A polisher's gear case is open underneath, so that the gear can go in. This part closes it and carries the spindle's lower bearing. Heights are from the motor's axis, z up, on the spindle's axis; x runs forward.
- Case: flat face at z = -17, bore 51 mm and 3.2 deep, M3 threads on a 40.5 mm square. Its underside reaches 30.8 mm ahead and is 60 mm wide at the rear, 56 at the nose, before the front corners are rounded to a radius of 22.6 mm.
- Cooling air blows forward out of the case at x = -36, between z = -31.5 and -22, and must stay free.
- Bearing 6200-2RS, with a rubber seal on each side, 30 x 9 mm, from z = -33 to -24, kept in both ways.
- Spindle: 15 mm shoulder under the bearing, widening to a 20 mm collar below z = -40. The turning pad hub starts at z = -45.5.
- Load: 150 N upward through the bearing, with 356 N sideways.
- Grease inside, wet compound outside. Yearly need: 100,000.

The spindle's alignment depends on the bearing seat being true to the spigot. Both are therefore turned in one chucking, with the flange face and circlip groove, on an A380 die casting.

The spigot is 50.96 mm in a 51 mm bore, so the bearing can shift only 0.02 mm off centre. The seat is 29.99 mm for a press fit. A ledge holds the bearing from below and the circlip from above. Upward thrust goes through the circlip and presses the cover against the case, so it doesn't load the screws.

The side load acts 11.5 mm below the joint: 356 × 11.5 = 4.1 Nm. Over about 50 mm to the far pair of screws, that is some 40 N each. Four countersunk M3 screws in a 4 mm flange are enough.

The flange ends at x = -31.5, ahead of the air outlets, but its underside at z = -21 is 1 mm above them. The air blows out beneath it and passes round the neck, which stands some 16 mm ahead of the outlets. The neck is 39 mm across, stops 4.5 mm above the pad hub, and has eight shallow notches in its end.

The part in OpenSCAD (millimetres):

```openscad
// Bearing cover.

$fn = 96;

MAIN_Z = -33;  // bearing 6200
MAIN_D = 30;
MAIN_W = 9;
RING_GROOVE = 1.3;
RING_Z = MAIN_Z + MAIN_W - 0.05;
RING_FIT = 0.01;
CASE_BOTTOM = -17;
LOWER_PLAN = [31.3, 30.6, 28.3, 23];  // nose, rear half, nose half, radius
SPIGOT_D = 51;
SPIGOT_H = 2.7;
COVER_T = 4;
NECK_D = 39;
NECK_Z = -41;
NOTCHES = 8;
COVER_SCREWS = 40.5;  // a square pattern of countersunk M3
SUNK_HEAD_D = 6.72;
COVER_REAR = -31.5;
STOCK = 0.4;  // on machined seats
eps = 0.01;

// A profile of [radius, z], revolved about Z.
module turned(profile) {
    rotate_extrude() polygon(profile);
}

module ring(bore, outside, length, z = 0) {
    turned([[bore / 2, z], [outside / 2, z], [outside / 2, z + length], [bore / 2, z + length]]);
}

// A plate with rounded corners, full size at its top and drafted towards z = 0.
module head_plate(nose, rear_half, nose_half, radius, rear, rear_radius, height, taper) {
    slant = atan((rear_half - nose_half) / (nose - rear));
    inset = height * tan(taper);
    rear_y = rear_half - rear_radius * (tan(slant) + 1 / cos(slant));
    nose_y = nose_half + radius * (tan(slant) - 1 / cos(slant));
    hull()
        for (side = [-1, 1]) {
            translate([rear + rear_radius, side * rear_y, 0])
                cylinder(h = height, r1 = rear_radius - inset, r2 = rear_radius);
            translate([nose - radius, side * nose_y, 0])
                cylinder(h = height, r1 = radius - inset, r2 = radius);
        }
}

// A rectangular pocket from z = 0 up, narrowing on all sides.
module notch(length, width, depth, taper) {
    l = length + 2 * eps * tan(taper);
    w = width + 2 * eps * tan(taper);
    inset = 2 * depth * tan(taper);
    translate([0, 0, -eps])
        linear_extrude(height = depth + eps, scale = [(length - inset) / l, (width - inset) / w])
            square([l, w], center = true);
}

// The bearing cover as it leaves the die.
module cover_casting() {
    seat = MAIN_D / 2 - STOCK;
    under = CASE_BOTTOM - COVER_T;
    top = CASE_BOTTOM + STOCK;
    head = SUNK_HEAD_D / 2;

    difference() {
        union() {
            // plate
            translate([0, 0, under])
                head_plate(LOWER_PLAN[0] - 0.4, LOWER_PLAN[1] - 0.9, LOWER_PLAN[2] - 0.4,
                           LOWER_PLAN[3] - 0.4, COVER_REAR, 14, COVER_T + STOCK, 2);
            // neck
            turned([
                [0, NECK_Z],
                [NECK_D / 2 - 1, NECK_Z],
                [NECK_D / 2 - 0.2, NECK_Z + 0.8],
                [NECK_D / 2 + 0.3, under - 1],
                [NECK_D / 2 + 1.3, under],
                [NECK_D / 2 + 1.3, under + eps],
                [0, under + eps]
            ]);
            // spigot
            turned([
                [22, CASE_BOTTOM],
                [SPIGOT_D / 2 + STOCK + 0.1, CASE_BOTTOM],
                [SPIGOT_D / 2 + STOCK - 0.1, CASE_BOTTOM + SPIGOT_H],
                [22.5, CASE_BOTTOM + SPIGOT_H]
            ]);
        }
        // bore
        turned([
            [0, NECK_Z - eps],
            [13.3, NECK_Z - eps],
            [13.3, NECK_Z],
            [13, MAIN_Z + STOCK],
            [seat - 0.3, MAIN_Z + STOCK],
            [seat + 0.2, top],
            [seat + 0.2, top + eps],
            [0, top + eps]
        ]);
        // notches
        for (i = [0 : NOTCHES - 1])
            rotate([0, 0, i * 360 / NOTCHES])
                translate([NECK_D / 2, 0, NECK_Z])
                    notch(5, 3.6, 1.6, 5);
        // screws
        for (x = [-1, 1], y = [-1, 1])
            translate([x * COVER_SCREWS / 2, y * COVER_SCREWS / 2, 0])
                turned([
                    [0, under - eps],
                    [head, under - eps],
                    [head, under],
                    [1.8, under + head - 1.8],
                    [1.7, top],
                    [1.7, top + eps],
                    [0, top + eps]
                ]);
    }
}

difference() {
    cover_casting();
    ring(SPIGOT_D - 0.04, 80, SPIGOT_H + eps, CASE_BOTTOM);
    ring(0, MAIN_D - RING_FIT, 20, MAIN_Z);
    ring(0, 31.4, RING_GROOVE, RING_Z);
}
```
